On a large gear hobbing machine, a column slides along the bed and is driven by a screw in an open trough. When the column draws back, a roller band covers the bed, but oil and fine chips that get past it fall into the trough's work end. We need a cover for it.

Measured from the outer face of the bed's end wall and from its centreline:
- The trough is 320 mm wide and starts 22 mm from the end. Cover it from the end to at least 1,050 mm back.
- A moving nut bracket comes as near as 1,290 mm from the end.
- The deck on both sides is flat cast iron and may be drilled.
- Stops and switches stand on the deck from 205 mm either side of the centreline.
- The column's foot passes 80 mm above the deck.
- It carries only chips and oil, and must come off for service.
- 12 a year.

The job is to bridge a 320 mm trough with something flat that lifts off. A plain plate does it, laser cut from S235 and painted. A folded cover would only add height and corners for chips.

I make it 1,100 mm long, flush with the end wall, so it stops 190 mm short of the moving nut bracket. At 396 mm wide it laps 38 mm onto the deck on each side and stays 7 mm clear of the stops and switches.

Six M8 screws hold it, in two rows 180 mm from the centreline. That puts them 20 mm outside the trough's edge, in solid deck. They stand 450 mm apart along the plate, and 3 mm sheet lies flat between them. Plate and screw heads together rise 11 mm, well under the column's foot. The corners have a 5 mm radius so that they don't cut hands.

The model, in FreeCAD:

```python
"""Screw apron. Covers the trough beyond the end of the column's screw, where the column uncovers it.

The origin is the machine's, on the floor: the outer face of the bed's end wall lies at x = -800, the deck at z = 1000
and the trough's centreline at y = 0. The column draws back toward -x.
"""

import FreeCAD as App
import Part
from FreeCAD import Vector

BED_REAR = (-3100, -800)
BED_HIGH = 1000
TROUGH_HALF = 160
APRON_SHEET = 3
METRIC = {4: (0.7, 4.5, 7, 8, 3), 5: (0.8, 5.5, 8.5, 10, 4), 6: (1, 6.6, 10, 11, 5), 8: (1.25, 9, 13, 15, 6), 10: (1.5, 11, 16, 18, 8),
          12: (1.75, 13.5, 18, 20, 10), 16: (2, 17.5, 24, 26, 14), 20: (2.5, 22, 30, 33, 17), 24: (3, 26, 36, 40, 19)}


def both(half, about=0):
    return (about - half, about + half)


def long(span):
    return abs(span[1] - span[0])


def inset(span, by):
    return (span[0] + by, span[1] - by)


def spaced(span, count):
    return [span[0] + k * (span[1] - span[0]) / (count - 1) for k in range(count)]


def grid(us, vs):
    return [(u, v) for u in us for v in vs]


APRON_X = (-1900, BED_REAR[1])
APRON_Y = both(TROUGH_HALF + 38)
APRON_SCREWS = grid(spaced(inset(APRON_X, 100), 3), both(TROUGH_HALF + 20))

p = Part.makeBox(long(APRON_X), long(APRON_Y), APRON_SHEET, Vector(APRON_X[0], APRON_Y[0], BED_HIGH))
corners = [e for e in p.Edges if e.BoundBox.ZLength > APRON_SHEET / 2]
p = p.makeFillet(5, corners)

# Clearance holes
holes = [Part.makeCylinder(METRIC[8][1] / 2, APRON_SHEET + 2, Vector(x, y, BED_HIGH - 1)) for x, y in APRON_SCREWS]
p = p.cut(holes)

result = p
Part.show(result)
```
